- Holds the gear motor that slides the top door of a balance's draft shield.
- Datum: the underside of a sheet tab as height 0, the door's centreline, and the gear's axis for distances along the door.
- Tab: 1.5 mm thick, with two M2.5 screws on the centreline, 13 mm in front of the gear's axis and 12.7 mm behind. They go up through it into the door's rail. Its near edge is 8.5 mm from the centreline.
- Motor: its face stands 10.5 mm to the side, shaft toward the centreline, axis at -2.5 mm. It has a 4 mm boss and two M1.6 threads, 4.5 mm either side of the axis along the door.
- Gear: 19.2 mm across, 6 wide, on the centreline, with a 6.15 mm bore on a 6 mm hub. It rises through a window in the tab.
- The rail's flange overhangs the motor's face at 5.7 mm.
- Load at the gear: 8.3 N along the door at +6.3 mm, 3 N downward.
- 3,000 a year.

The screws pull upward and the motor needs an upright face, so the part is an angle of 1.5 mm stainless 304, laser-cut and bent with an inside radius of one thickness.

The gear stands between the two screws, so the level side is split into two ears, 6 mm wide in front and 5.7 mm at the rear. They leave 20 mm for the gear, which is 19.1 mm across at their height, so 0.45 mm stays clear at either end. The motor can shift 0.1 mm in its screw holes and the gear 0.075 mm on its hub. A rear ear of the full 6 mm would stand only 0.15 mm from the gear, which could then rub on it, so that ear's front edge is set back 0.3 mm. This leaves over 0.25 mm for errors in the holes' places. The ears share the rail's screws.

The upright plate joins the ears below. Around the motor it rises to 3 mm above the tab's underside, 2.7 mm short of the rail's flange. A 4.4 mm hole clears the motor's boss, and two of 1.8 mm take its screws.

The busier ear carries 8.3 × 7 / 25.7 + 3 / 2 = 3.8 N. Over 9.75 mm, on the rear ear's section of 5.7 x 1.5 mm, that is 17 MPa. Half of the 8.3 N also bends each ear sideways, which adds 4.15 × 9.75 / (1.5 × 5.7² / 6) = 5 MPa. The 22 MPa in all are about a tenth of the yield strength of 304.

The model, in CadQuery:

```python
"""Drive bracket, placed as in the balance: the tab's underside is at z = 330 (TAB_Z is its upper face),
the gear's axis at y = 97 and the door's centreline at x = 0. y runs rearward, and the motor is on the +x side."""

import cadquery as cq

SHEET = 1.5  # every bend has an inner radius of one thickness


def pair(x, *rest):
    return [(x, *rest), (-x, *rest)]


MOTOR_SCREWS = pair(4.5, 0)
MODULE = 0.8
TEETH = 22
GEAR_R = MODULE * TEETH / 2
TOP_SLIDE_Z = 336.3
PINION_Y = 97
RAIL_BACK = -4.8
TOP_RAIL_SCREWS = (84, 109.7)
TOP_MOTOR_X, TAB_Z = 10.5, TOP_SLIDE_Z + RAIL_BACK


def block(x0, x1, y0, y1, z0, z1):
    return cq.Workplane("XY", origin=(x0, y0, z0)).box(x1 - x0, y1 - y0, z1 - z0, centered=False)


def posts(places, d, z0, z1):
    """Round bosses or holes, d across."""
    return cq.Workplane("XY", origin=(0, 0, z0)).pushPoints(places).circle(d / 2).extrude(z1 - z0)


def bent(x0, x, z, z0, t, y, width):
    """Sheet along a middle line with a square bend: from x0 to x at height z, then down to z0."""
    outer_x, inner_x = x + t / 2, x - t / 2
    top, under = z + t / 2, z - t / 2
    return (
        cq.Workplane("XZ", origin=(0, y, 0))
        .moveTo(x0, top)
        .lineTo(outer_x - 2 * t, top)
        .tangentArcPoint((outer_x, top - 2 * t), relative=False)
        .lineTo(outer_x, z0)
        .lineTo(inner_x, z0)
        .lineTo(inner_x, under - t)
        .tangentArcPoint((inner_x - t, under), relative=False)
        .lineTo(x0, under)
        .close()
        .extrude(width / 2, both=True)
    )


def motor_holes(face, depth=SHEET):
    """The N20 pattern, in a plate on whose face the motor stands."""
    return (
        cq.Workplane("YZ", origin=face)
        .circle(2.2)
        .pushPoints(MOTOR_SCREWS)
        .circle(0.9)
        .extrude(depth, both=True)
    )


TOP_DRIVE = (TOP_MOTOR_X, PINION_Y, TOP_SLIDE_Z - GEAR_R)

x, z = TOP_MOTOR_X - SHEET / 2, TAB_Z - 1.5 * SHEET
bracket = block(TOP_MOTOR_X - SHEET, TOP_MOTOR_X, TOP_RAIL_SCREWS[0], TOP_RAIL_SCREWS[1], z - 10, z - 4)
for y, trim in zip(TOP_RAIL_SCREWS, (0, 0.3)):  # the rear ear's front edge is set back, clear of the gear
    bracket = bracket.union(bent(-4, x, z, z - 10, SHEET, y + trim / 2, 6 - trim))
bracket = (
    bracket
    .union(block(TOP_MOTOR_X - SHEET, TOP_MOTOR_X, PINION_Y - 8, PINION_Y + 8, z - 10, TAB_Z + 1.5))
    .cut(motor_holes(TOP_DRIVE))
    .cut(posts([(0, y) for y in TOP_RAIL_SCREWS], 2.7, z - SHEET, z + SHEET))
)

result = bracket
```
